This part sets the stroke of a piston pump by tilting from 0 to 17.5° about a cross axis, our datum. Nine bronze slippers, 19.5 mm across, circle on its flat face, 13 mm in front of the axis, at 30 to 31.5 mm radius. They push with 27 kN at the peak, mostly on the upper half.

It lies in two fixed lined shells of 40 mm radius, 17 mm wide, centred 32.8 mm above and below the middle. These also have to keep it central.

Two more such slippers press on the same face 57 mm to either side, one with up to 4 kN, the other balancing it. They wander outward by 2.8 mm.

A 27.5 mm shaft passes through the middle, and so does a ball of 22 mm radius centred on the axis. The part is slid on over the shaft's 30.8 mm spline, which reaches 14 mm in front of the axis. Slipper pockets carry oil at delivery pressure. Make 3,000 a year.

The load should go straight from slippers to shells, so the journals lie right behind the running face. Ductile iron GJS-600 is sand cast, then milled, nitrided, ground and lapped. Casting gives the tapered arms and the hole cheaply.

Each journal has a radius of 40 mm and is about 16.8 mm wide, as the casting tapers towards the back. Between them a rib of 42.5 mm radius stands 2.5 mm proud, and its sides run against the shells' edges to keep the cradle central.

The arms reach 70 mm, as the outer slippers extend to 69.5. Near their root 4 kN bends them with only about 40 MPa.

The opening is 39 mm high at the face, where the ball measures 35.5. It widens sideways towards the back, because the shaft crosses it at an angle at full tilt.

The upper journal has a groove 4 mm wide and 0.6 mm deep. A 1 mm jet feeds it as slipper pockets pass, which relieves the more heavily loaded shell.

CAD program (FreeCAD, mm):

```python
"""Cradle."""

import FreeCAD as App
import Part
from FreeCAD import Vector
from math import cos, radians, sin, tan

SOLE = 13
FILM = 0.02
JOURNAL_R = 40
JOURNAL_Z = (24, 41.5)
RIB_R = 42.5
CRADLE_OUTLINE, CRADLE_BACK = [(70, 0), (70, 11), (36, 24), (23, 41.5)], [(69, 0), (69, 10), (24, 23), (18, 40.7)]
ARM_T, OPENING_R, OPENING_SHIFT = 9, 19.5, (0.9, 11)  # at the face and at the back: it passes over the spline at full tilt
SHELL_Z = 32.8
RELIEF_W, RELIEF_DEPTH, RELIEF_ANGLE, RELIEF_R = 4, 0.6, 24, 8  # the slippers feed this groove in the pressure side's journal as they pass
RELIEF_WAY_D, RELIEF_JET_D, JET_L = 3, 1, 2


def polar(r, angle):
    return Vector(r * cos(radians(angle)), r * sin(radians(angle)), 0)


def line(a, b):
    return Part.LineSegment(a, b).toShape()


def arc(a, b, c):
    return Part.Arc(a, b, c).toShape()


def outline(x, quarter, corner):
    """A quarter outline mirrored both ways, with round corners."""
    half = quarter[1:] + [(-u, v) for u, v in quarter[:0:-1]]
    points = [Vector(x, u, v) for u, v in half + [(-u, -v) for u, v in half]]
    arcs = []
    for before, p, after in zip(points[-1:] + points[:-1], points, points[1:] + points[:1]):
        a, b = (before - p).normalize(), (after - p).normalize()
        angle = a.getAngle(b) / 2
        setback = corner / tan(angle)
        middle = p + (a + b).normalize() * (corner / sin(angle) - corner)
        arcs.append((p + a * setback, middle, p + b * setback))
    edges = []
    for this, following in zip(arcs, arcs[1:] + arcs[:1]):
        edges += [arc(*this), line(this[2], following[0])]
    return Part.Wire(edges)


def slot(x, shift, r):
    """A slot across x, with its round ends about y = 0 and y = shift."""
    a, b = Vector(x, 0, r), Vector(x, 0, -r)
    c, d = Vector(x, shift, -r), Vector(x, shift, r)
    return Part.Wire([
        arc(a, Vector(x, -r, 0), b),
        line(b, c),
        arc(c, Vector(x, shift + r, 0), d),
        line(d, a),
    ])


def drilled(d, depth, start):
    """A blind hole with the drill's point, from start along +x."""
    along = Vector(1, 0, 0)
    hole = Part.makeCylinder(d / 2, depth, start, along)
    return hole.fuse(Part.makeCone(d / 2, 0, 0.18 * d, start + along * depth, along))


CRADLE_FACE = -SOLE - FILM


def cradle_casting():
    reach = CRADLE_OUTLINE[0][0]
    casting = Part.makeLoft([
        outline(CRADLE_FACE, CRADLE_OUTLINE, 6),
        outline(-RIB_R - 0.5, CRADLE_BACK, 6),
    ], True)

    p = polar(RIB_R, 148)
    q = Vector(p.x, -p.y, 0)
    sides = Part.makePolygon([
        p,
        Vector(-SOLE - ARM_T, reach, 0),
        Vector(0, reach, 0),
        Vector(0, -reach, 0),
        Vector(-SOLE - ARM_T, -reach, 0),
        q,
    ])
    plan = Part.Face(Part.Wire(sides.Edges + [arc(q, Vector(-RIB_R, 0, 0), p)]))
    plan.translate(Vector(0, 0, -JOURNAL_Z[1]))
    casting = casting.common(plan.extrude(Vector(0, 0, 2 * JOURNAL_Z[1])))

    opening = Part.makeLoft([
        slot(CRADLE_FACE, OPENING_SHIFT[0], OPENING_R),
        slot(-RIB_R - 1, OPENING_SHIFT[1], OPENING_R + 1),
    ], True)
    return casting.cut(opening)


cradle = cradle_casting()

for z in (JOURNAL_Z[0], -2 * JOURNAL_Z[0]):
    base = Vector(0, 0, z)
    ring = Part.makeCylinder(2 * JOURNAL_R, JOURNAL_Z[0], base).cut(Part.makeCylinder(JOURNAL_R, JOURNAL_Z[0], base))
    cradle = cradle.cut(ring)

relief_mid = JOURNAL_R + RELIEF_R - RELIEF_DEPTH
inner, outer = relief_mid - RELIEF_R, relief_mid + RELIEF_R
first, last = 180 - RELIEF_ANGLE / 2, 180 + RELIEF_ANGLE / 2
relief = Part.Face(Part.Wire([
    arc(polar(inner, first), polar(inner, 180), polar(inner, last)),
    arc(polar(inner, last), polar(relief_mid, last) + polar(RELIEF_R, last + 90), polar(outer, last)),
    arc(polar(outer, last), polar(outer, 180), polar(outer, first)),
    arc(polar(outer, first), polar(relief_mid, first) + polar(RELIEF_R, first - 90), polar(inner, first)),
]))
relief.translate(Vector(0, 0, SHELL_Z - RELIEF_W / 2))
cradle = cradle.cut(relief.extrude(Vector(0, 0, RELIEF_W)))

start = Vector(-JOURNAL_R, 0, SHELL_Z)
cradle = cradle.cut(drilled(RELIEF_WAY_D, JOURNAL_R - SOLE - JET_L, start))
cradle = cradle.cut(drilled(RELIEF_JET_D, JOURNAL_R, start))

result = cradle
Part.show(result)
```
